One side of a hoist's drum and its gear motor hang on this part. Datum: drum axis, x toward the arm, y up; z = 0 is the casting's seat, z outward.

- Drum bearing 6007 (35 x 62 x 14), z = 3 to 17, loaded with 4.2 kN.
- Reducer on the inner side at (-115.5, 0): pilot 68, four M6 on an 80 circle at 45°, 103 N m.
- Casting: M8 at x = -121 and -9, y = 98 and -134; 6 mm dowels at (-139, -134) and (-27, 98).
- Rope keepers, inside: M6 at (-42.2, ±60.2).
- Gear case, outside: M4 at (53.7, ±64), (-25.8, ±79.4), (-149.6, ±40.6).
- Tray posts, outside: M6 studs at x = -160 and 47, y = 75 and -111.
- Cables cross at (-95, 69) and below (-74, -108).

Room: x -200 to 62, y -144 to 108; the casting cuts its corners at 45°, by 41 at the rear and 23 toward the arm. 200 a year.

Bearing and reducer must keep their 115.5 mm distance for the gears to mesh, so both sit in one flat plate. I cut it by laser from 15 mm 6061-T6 and bore the two seats in one setting.

The drum bearing's seat is 61.97 across and 12 deep from outside, against a 3 mm shoulder with a 54 mm opening. The bearing stands 2 mm proud. Its 4.2 kN press the seat with 4200 / (62 × 12) = 5.6 MPa, which aluminium bears easily.

The reducer centres in a 68 mm bore and is screwed from outside through plain holes. Two dowel holes place the plate on the casting; the M8 holes have clearance.

Gear case and tray posts screw into threads in the plate, so no nuts are needed behind it. A slot of 60 × 18 at the top and a notch 48 wide in the lower edge let the cables through.

CAD program (OpenSCAD, mm):

```openscad
// Gear plate. The drum's axis is at x = -10, y = 18 here; z is as in the brief.

$fn = 96;
eps = 0.01;

ROPE_Z = 138;
CLEAR_6 = 6.6;
CLEAR_8 = 9;
DOWEL = 6;
HOIST_Z = 60;
NOSE_Y = ROPE_Z - HOIST_Z;
INSIDE_HALF = 50;
SIDE_T = 15;
PILLAR_X = [-140, -28];
PILLAR_Y = 116;
PILLAR_SCREWS = [for (x = PILLAR_X) for (side = [-1, 1]) [x + 9, side * PILLAR_Y]];
PILLAR_DOWELS = [[PILLAR_X[0] - 9, -PILLAR_Y], [PILLAR_X[1] - 9, PILLAR_Y]];
MODULE = 3;
PINION_TEETH = 28;
WHEEL_TEETH = 49;
DRUM_PITCH_D = 120;
DRUM_AT = [-10, NOSE_Y - DRUM_PITCH_D / 2];
MOTOR_AT = [DRUM_AT[0] - MODULE * (PINION_TEETH + WHEEL_TEETH) / 2, DRUM_AT[1]];
SHAFT_OD = 62;
SHAFT_SEAT = INSIDE_HALF + 3;
SHAFT_BORE = SHAFT_OD - 0.03;
SHOULDER_D = SHAFT_OD - 8;
PLATE_DOWEL = DOWEL + 0.05;
WHEEL_R = MODULE * (WHEEL_TEETH + 2) / 2;
PINION_R = MODULE * (PINION_TEETH + 2) / 2;
REDUCER_PILOT = 68;
REDUCER_SCREW_R = 40;
SIDE_OUTLINE = [
    [-166, -124, 4], [-108, -124, 3], [-108, -90, 8], [-60, -90, 8],
    [-60, -124, 3], [26, -124, 4], [50, -100, 4], [50, 100, 4],
    [26, 124, 4], [-166, 124, 4], [-187, 103, 4], [-187, -103, 4]
];
CABLE_SLOT = [-105, 87, 60, 18];  // centre, length, width
TRAY_POSTS = [for (x = [-170, 37]) for (y = [-93, 93]) [x, y]];
KEEPERS = [for (a = [125, -125]) DRUM_AT + 73.5 * [cos(a), sin(a)]];
CASE_ROOM = [WHEEL_R + 2, PINION_R + 3];
CASE_BOSS = 5;
CASE_SCREWS = [
    for (c = [[DRUM_AT, CASE_ROOM[0], [50, 108]], [MOTOR_AT, CASE_ROOM[1], [130]]])
        for (a = c[2])
            for (side = [-1, 1])
                c[0] + (c[1] + CASE_BOSS) * [cos(a), side * sin(a)]
];

function unit(v) = v / norm(v);

// Points of the arc of radius r at corner p, between its neighbours before and after.
function corner_arc(before, p, after, r) =
    let (
        u = unit(before - p),
        v = unit(after - p),
        turn = atan2(u[1] * v[0] - u[0] * v[1], -u * v),
        start = p + u * r * tan(abs(turn) / 2),
        centre = p + unit(u + v) * r / cos(turn / 2),
        a = atan2(start[1] - centre[1], start[0] - centre[0]),
        n = ceil($fn * abs(turn) / 360)
    )
    [for (i = [0 : n]) centre + r * [cos(a + turn * i / n), sin(a + turn * i / n)]];

// An outline through [x, y, corner radius], anticlockwise.
module rounded(corners) {
    n = len(corners);
    xy = [for (c = corners) [c[0], c[1]]];
    polygon([
        for (i = [0 : n - 1])
            each corner_arc(xy[(i + n - 1) % n], xy[i], xy[(i + 1) % n], corners[i][2])
    ]);
}

module slot(length, width) {
    hull()
        for (side = [-1, 1])
            translate([side * (length - width) / 2, 0])
                circle(d = width);
}

module holes(spots, d) {
    for (spot = spots)
        translate([spot[0], spot[1], -eps])
            cylinder(d = d, h = SIDE_T + 2 * eps);
}

// The plate without the holes for reducer and gear case; z = 0 is the face toward the drum.
module side_plate() {
    seat_depth = SIDE_T + INSIDE_HALF - SHAFT_SEAT;
    difference() {
        linear_extrude(SIDE_T)
            difference() {
                rounded(SIDE_OUTLINE);
                translate([CABLE_SLOT[0], CABLE_SLOT[1]])
                    slot(CABLE_SLOT[2], CABLE_SLOT[3]);
            }
        holes([DRUM_AT], SHOULDER_D);
        translate([DRUM_AT[0], DRUM_AT[1], SIDE_T - seat_depth])
            cylinder(d = SHAFT_BORE, h = seat_depth + eps);
        holes(PILLAR_SCREWS, CLEAR_8);
        holes(PILLAR_DOWELS, PLATE_DOWEL);
        holes(KEEPERS, CLEAR_6);
        holes(TRAY_POSTS, 6);
    }
}

difference() {
    side_plate();
    holes([MOTOR_AT], REDUCER_PILOT);
    holes([for (a = [45 : 90 : 315]) MOTOR_AT + REDUCER_SCREW_R * [cos(a), sin(a)]], CLEAR_6);
    holes(CASE_SCREWS, 4);
}
```
